A robot's lower arm is a pair of equal side members between shoulder and elbow. Design the member.

Start at the shoulder axis; the elbow axis is 360 mm along. At both, a steel shaft end stands out 7.7 mm: 24.4 mm across, with ten flutes of 4 mm diameter centred on a 12 mm radius. It must turn the member with almost no play. A 40 mm cap with an M8 screw in the shaft clamps the member from outside.

A brace between the pair has M6 threads at 169 and 191 mm. A cable clamp needs an M5 thread at 148 mm. All of these lie on the centre line. The member's edges meet fixed stops on the joint housings, 21 mm to each side of that line.

The shoulder gives 225 N m, 290 at peak, shared by the pair; at a stop, one of them can take it all. Outdoor use; 200 a year.

The stops fix the width at 42 mm, so the member becomes a flat bar with round ends, 402 mm long. It is 8 mm thick, 0.3 mm more than the shaft ends stand out. The caps therefore clamp the plate and not the shaft.

The weakest section runs through the splined hole, where the modulus is about 1,889 mm³. Half of 290 N m gives 77 MPa there, and all of it, at a stop, 154 MPa. The spline's small teeth and the blows on the edges ask for a hard alloy, so I take 7075-T6.

The outline is cut by water jet, since a laser's heat would leave fine cracks in 7075, along the very edges that meet the stops. The splines are broached with 0.015 mm of play all round, because any slack here shows at the end of the arm. Brace screws are countersunk to leave the outside smooth for cables, and all small holes lie on the centre line, where bending is least. The plate is painted, since the bake of a powder coat would soften 7075. The splines and the faces round them, 40 mm across, are masked: a coat of some 0.05 mm would fill the play, and creep under the caps. Bare 7075 would corrode there against wet steel, so the whole plate gets a conversion coat before the paint, less than 0.001 mm thick, and the splines are greased as they go on.

CAD program (FreeCAD, mm):

```python
"""Arm plate."""

import math

import FreeCAD as App
import Part
from FreeCAD import Vector

CLEARANCE = {2: 2.4, 3: 3.4, 4: 4.5, 5: 5.5, 6: 6.6, 8: 9}  # ISO 273 medium
SUNK_HEAD = 2.24  # ISO 10642: head over thread diameter
SIDES = (-1, 1)
LOWER_ARM = 360
SPLINE = (24.4, 10, 4, 12)
SPLINE_PLAY = 0.015
ARM_PLATE_W = 42
ARM_PLATE_T = 8
BRACE_SCREW = 11
CLAMP_AT = 148


def at_z(points, z):
    return [Vector(x, y, z) for x, y in points]


def holes(shape, points, d, depth):
    """Plain holes, down from the points."""
    return shape.cut([Part.makeCylinder(d / 2, depth, p - Vector(0, 0, depth)) for p in points])


def countersunk(shape, points, m, depth):
    shape = holes(shape, points, CLEARANCE[m], depth)
    head = (SUNK_HEAD - 1) * m / 2
    return shape.cut([Part.makeCone(m / 2, SUNK_HEAD * m / 2, head, p - Vector(0, 0, head)) for p in points])


def polar(r, angle):
    return Vector(r * math.cos(angle), r * math.sin(angle), 0)


def spline(play=0):
    """The fluted section of a joint shaft's end; that of its hub is larger by play all round."""
    d, count, flute_d, flute_r = SPLINE
    r = d / 2 + play
    cut_r = flute_d / 2 - play
    step = 2 * math.pi / count
    # half the angle that a flute takes out of the outer circle
    half = math.acos((r**2 + flute_r**2 - cut_r**2) / (2 * r * flute_r))
    edges = []
    for i in range(count):
        mid = (i + 0.5) * step
        start, end = polar(r, mid - half), polar(r, mid + half)
        edges.append(Part.Arc(start, polar(flute_r - cut_r, mid), end).toShape())
        edges.append(Part.Arc(end, polar(r, mid + step / 2), polar(r, mid + step - half)).toShape())
    return Part.Face(Part.Wire(edges))


BRACE_POINTS = [(LOWER_ARM / 2 + s * BRACE_SCREW, 0) for s in SIDES]

r = ARM_PLATE_W / 2
outline = Part.Wire([
    Part.LineSegment(Vector(0, -r, 0), Vector(LOWER_ARM, -r, 0)).toShape(),
    Part.Arc(Vector(LOWER_ARM, -r, 0), Vector(LOWER_ARM + r, 0, 0), Vector(LOWER_ARM, r, 0)).toShape(),
    Part.LineSegment(Vector(LOWER_ARM, r, 0), Vector(0, r, 0)).toShape(),
    Part.Arc(Vector(0, r, 0), Vector(-r, 0, 0), Vector(0, -r, 0)).toShape(),
])
plate = Part.Face(outline).extrude(Vector(0, 0, ARM_PLATE_T))

hub = spline(SPLINE_PLAY).extrude(Vector(0, 0, ARM_PLATE_T))
plate = plate.cut([hub, hub.translated(Vector(LOWER_ARM, 0, 0))])
plate = countersunk(plate, at_z(BRACE_POINTS, ARM_PLATE_T), 6, ARM_PLATE_T)
plate = holes(plate, [Vector(CLAMP_AT, 0, ARM_PLATE_T)], 5, ARM_PLATE_T)

result = plate
Part.show(result)
```
